- Front end of an air cylinder: guides and seals the rod, feeds air, and carries the cylinder. Datum: centre of the rear face, Z forward.
- Rear: a flat, 38.1 mm square block with a 17.85 mm pilot, 2.5 mm long, and a face O-ring of 24 mm outside diameter. A 12 mm spear enters up to 5.3 mm.
- Four tie rods at X, Y ±14.29, with #10-32 studs 10 mm long.
- Rod 9.46 mm, running in a bronze bush 15.875 x 12.7 mm. Rod seal with wiper: 14.3 mm outside, 4 mm long.
- Front: a machine body with a seat 19.05 mm wide and 10.5 mm deep from Z 22.2. Two 1/4-20 screws at X ±14 enter 10 mm.
- Flow control on +Y: G1/8 stud, 5.5 mm engaged, on a 13 mm washer.
- Loads: 1.4 MPa air; 7.8 kN shock from tie rods to screws.
- Quantity: 1,000 a year.

Bush and seal must share one axis, so the chamber, the bush seat and the seal bore are turned in one chucking from 38.1 mm square 6061 bar.

The bores step down from the rear: 18 mm, 15.875 mm, 14.3 mm. The seal slides in first, against a front wall 1.9 mm thick, and the pressed bush closes it in. No cover is needed. The 19 mm nose holds the front of the bush and the seal, and centres the cylinder in its seat.

The chamber is 13.5 mm deep. That clears the spear and lets the whole G1/8 port, centred 8 mm from the rear face, open into it. The tie rods' threads are tapped 11.5 mm deep and the screws' threads 12.5 mm, so neither bottoms. The screws lie on the X axis, between the tie rods and away from the port.

The model, in build123d:

```python
"""Head."""

import math
from collections import namedtuple
from build123d import *

INCH = 25.4
EDGE = 0.3  # broken edge
LEAD = 0.5  # lead-in of bores and spigots
DRILL_ANGLE = 118
Thread = namedtuple("Thread", "name d pitch drill")
NO10 = Thread("#10-32", 4.83, INCH / 32, 4.0)
QUARTER = Thread("1/4-20", 6.35, INCH / 20, 5.1)
PORT = Thread("G1/8", 9.73, INCH / 28, 8.8)
NOSE_SEAT_D, NOSE_SEAT_DEPTH = 3 / 4 * INCH, 10.5
CYLINDER_SCREW_X = 14
SQUARE, SQUARE_R = 1.5 * INCH, 0.5
HEAD_L = 7 / 8 * INCH
HEAD_PORT_Z = 8
TIE_PITCH = 1.125 * INCH
PORT_MOUTH_D, PORT_TAP, PORT_DRILL = 10, 13.5, 15.5  # tap and drill run out in the chamber
CHAMBER_D = 18
HEAD_CHAMBER_DEPTH = 13.5
NOSE_D, NOSE_L = NOSE_SEAT_D - 0.05, NOSE_SEAT_DEPTH - 0.5
HEAD_TAP, HEAD_DRILL = 12.5, 14.8
TIE_TAP = 11.5
TIE_DRILL = 13.5
ROD_BUSH_D = 5 / 8 * INCH
ROD_BUSH_L = 1 / 2 * INCH
ROD_PASS_D, ROD_SEAL_D, ROD_SEAL_W, ROD_SEAL_LEAD = 10, 14.3, 4.15, 0.7
ROD_SEAL_Z = HEAD_CHAMBER_DEPTH + ROD_BUSH_L
CORNERS = [(i * TIE_PITCH / 2, j * TIE_PITCH / 2) for i, j in ((1, 1), (-1, 1), (-1, -1), (1, -1))]
BASE = (Align.CENTER, Align.CENTER, Align.MIN)


def half_section(points):
    """The sketch that is revolved about Z."""
    with BuildSketch(Plane.XZ) as sketch:
        with BuildLine():
            for start, end in zip(points, points[1:] + points[:1]):
                if len(end) == 3:
                    RadiusArc(start[:2], end[:2], end[2])
                else:
                    Line(start[:2], end)
        make_face()
    return sketch.sketch


def point_length(d):
    return d / 2 / math.tan(math.radians(DRILL_ANGLE / 2))


class SteppedHole(BasePartObject):
    """A hole along -Z from (diameter, depth) steps, with a chamfered mouth, ending flat or in the drill's point."""

    def __init__(self, *steps, mouth=0.0, point=False):
        first, (last, bottom) = steps[0][0] / 2, steps[-1]
        points = [(0, 0), (first + mouth, 0)] if mouth else [(0, 0)]
        for (d, depth), top in zip(steps, [mouth] + [step[1] for step in steps]):
            points += [(d / 2, -top), (d / 2, -depth)]
        points.append((0, -bottom - point * point_length(last)))
        outline = Wire.make_polygon([(r, 0, z) for r, z in points])
        super().__init__(Solid.revolve(Face(outline), 360, Axis.Z), mode=Mode.SUBTRACT)


def tapped(thread, tap_depth, drill_depth):
    SteppedHole((thread.d, tap_depth), (thread.drill, drill_depth), mouth=EDGE, point=True)


def port_side(x, y, z):
    """A place on the ports' side, its Z pointing out of the face and its X along the stroke."""
    return Plane((x, y, z), x_dir=(0, 0, 1), z_dir=(0, 1, 0)).location


def rear_side(x, y, z=0):
    """A place on a rear face, its Z pointing out of the face."""
    return Location((x, y, z), (0, 180, 0))


def port(z):
    """G1/8 port, drilled through into the chamber."""
    with Locations(port_side(0, SQUARE / 2, z)):
        SteppedHole((PORT.d, PORT_TAP), (PORT.drill, PORT_DRILL), mouth=(PORT_MOUTH_D - PORT.d) / 2)


def square_bar(length):
    """The block of a cylinder end."""
    with BuildSketch() as sketch:
        RectangleRounded(SQUARE, SQUARE, SQUARE_R)
    extrude(sketch.sketch, length)


HEAD_BORE = [(CHAMBER_D / 2 + LEAD, 0), (CHAMBER_D / 2, LEAD), (CHAMBER_D / 2, HEAD_CHAMBER_DEPTH),
             (ROD_BUSH_D / 2 + LEAD, HEAD_CHAMBER_DEPTH), (ROD_BUSH_D / 2, HEAD_CHAMBER_DEPTH + LEAD), (ROD_BUSH_D / 2, ROD_SEAL_Z),
             (ROD_SEAL_D / 2 + ROD_SEAL_LEAD * math.tan(math.radians(20)), ROD_SEAL_Z), (ROD_SEAL_D / 2, ROD_SEAL_Z + ROD_SEAL_LEAD),
             (ROD_SEAL_D / 2, ROD_SEAL_Z + ROD_SEAL_W)]

with BuildPart() as head:
    square_bar(HEAD_L)
    with Locations((0, 0, HEAD_L)):
        Cylinder(NOSE_D / 2, NOSE_L, align=BASE)
    chamfer(head.edges().sort_by(Axis.Z)[-1], LEAD)
    revolve(half_section([(0, 0), *HEAD_BORE, (0, ROD_SEAL_Z + ROD_SEAL_W)]), Axis.Z, mode=Mode.SUBTRACT)
    with Locations((0, 0, HEAD_L + NOSE_L)):
        SteppedHole((ROD_PASS_D, NOSE_L), mouth=EDGE)
    port(HEAD_PORT_Z)
    with Locations(*[rear_side(x, y) for x, y in CORNERS]):
        tapped(NO10, TIE_TAP, TIE_DRILL)
    with Locations((CYLINDER_SCREW_X, 0, HEAD_L), (-CYLINDER_SCREW_X, 0, HEAD_L)):
        SteppedHole((QUARTER.d, HEAD_TAP), (QUARTER.drill, HEAD_DRILL), point=True)

result = head.part
```
